Helium coming back from a cryopump passes a valve block and then a buffer tank. One pipe joins the two, inside a crowded cabinet. Coordinates in mm: x right of the cabinet's middle, y back from its front, z above the floor.

- Valve block: socket 12.8 wide and 9 deep, open to the rear, floor at (33, 327, 299.5).
- Tank: the same size of socket, open upward, floor at (−164, 320, 152).
- Keep clear of: plates on the rear wall, from y 381; a water line along y at x 7, z 254, up to 33 across; an upright vessel 89 across at x −59, y 290, up to z 238; an electrics box above z 235, left of x −108.
- Gas: 1.3 l/s at 8 bar; the relief pressure is 26 bar.
- The pipe is brazed to the block on the bench. Both are then lowered into place, and the tank joint is brazed there.
- The shop bends this tube size at 25.4 radius.
- 400 a year.

The last step of assembly sets the shape: block and pipe come down together, so the pipe must end in a vertical leg that drops into the tank's socket. This leg is straight for 44 mm, which leaves 35 mm above the socket for the torch.

From the block the pipe runs back to y 372, down to z 222, then slantwise across to the tank and down. Going down before crossing takes it round the water line with at least 3 mm to spare and under the electrics box with 6.6 mm. The slant passes behind the upright vessel, at least 5 mm away. At the rear, 3 mm remain to the wall's plates.

All three bends are 90° at 25.4 mm radius, so one former makes them.

I use soft copper tube of 12.7 × 0.8 mm, which fits both sockets with 0.1 mm for the braze. Gas flows at 1,300 / 0.97 = 1,340 cm/s, or 13 m/s, which costs little pressure in helium. At 26 bar the wall bears 2.6 × 11.1 / 1.6 = 18 MPa.

The model, in build123d:

```python
"""Tank pipe. The origin is its end in the valve block's socket, at (33, 327, 299.5) in the cabinet; the axes run as the cabinet's do."""

from build123d import *

CUT = Mode.SUBTRACT
CAPILLARY = 3.2
QUARTER = 6.35
THREE_EIGHTHS = 9.525
HALF = 12.7
TUBE_WALL = 0.8
TUBE_BEND_R = {CAPILLARY: 10, QUARTER: 14, THREE_EIGHTHS: 20, HALF: 25.4}
SOCKET = 9
STUB_L = 16
TANK_RUN_Y = 372
TANK_RUN_Z = 222
TANK_X = -164
TANK_Z = 88
TANK_D = 114.3
TANK_INLET_Y = 320
TANK_OUTLET_Y = 275
BLOCK_X, BLOCK_Y, BLOCK_Z = 50, 317, 264
BLOCK_W = 38
VALVE_PITCH = 34
LOW_Z = 35.5


def route(tube, start, *moves):
    """A pipe: its diameter and the corners of its centre line. Each move names the coordinates that change."""
    points = [Vector(start)]
    for move in moves:
        points.append(Vector(*(move.get(axis, value) for axis, value in zip("xyz", points[-1]))))
    return tube, points


TANK_INLET, TANK_OUTLET = (Pos(TANK_X, y, TANK_Z + TANK_D / 2) for y in (TANK_INLET_Y, TANK_OUTLET_Y))
STUB_FLOOR = STUB_L - SOCKET
BLOCK_PORT_X, BLOCK_SOCKET_Y = BLOCK_X - VALVE_PITCH / 2, BLOCK_W / 2 - SOCKET
TANK_PIPE = route(HALF, (BLOCK_PORT_X, BLOCK_Y + BLOCK_SOCKET_Y, BLOCK_Z + LOW_Z), dict(y=TANK_RUN_Y),
                  dict(z=TANK_RUN_Z), dict(x=TANK_X, y=TANK_INLET_Y), dict(z=TANK_INLET.position.Z + STUB_FLOOR))


def tube_section(plane, d, wall=TUBE_WALL):
    with BuildSketch(plane, mode=Mode.PRIVATE) as section:
        Circle(d / 2)
        Circle(d / 2 - wall, mode=CUT)
    return section.sketch


pipe = TANK_PIPE
wall = TUBE_WALL
radius = None

d, points = pipe[0], [p - pipe[1][0] for p in pipe[1]]
with BuildPart() as tube:
    with BuildLine(mode=Mode.PRIVATE) as path:
        FilletPolyline(*points, radius=radius or TUBE_BEND_R[d]) if len(points) > 2 else Line(*points)
    sweep(tube_section(Plane(points[0], z_dir=points[1]), d, wall), path.wire())

result = tube.part
```
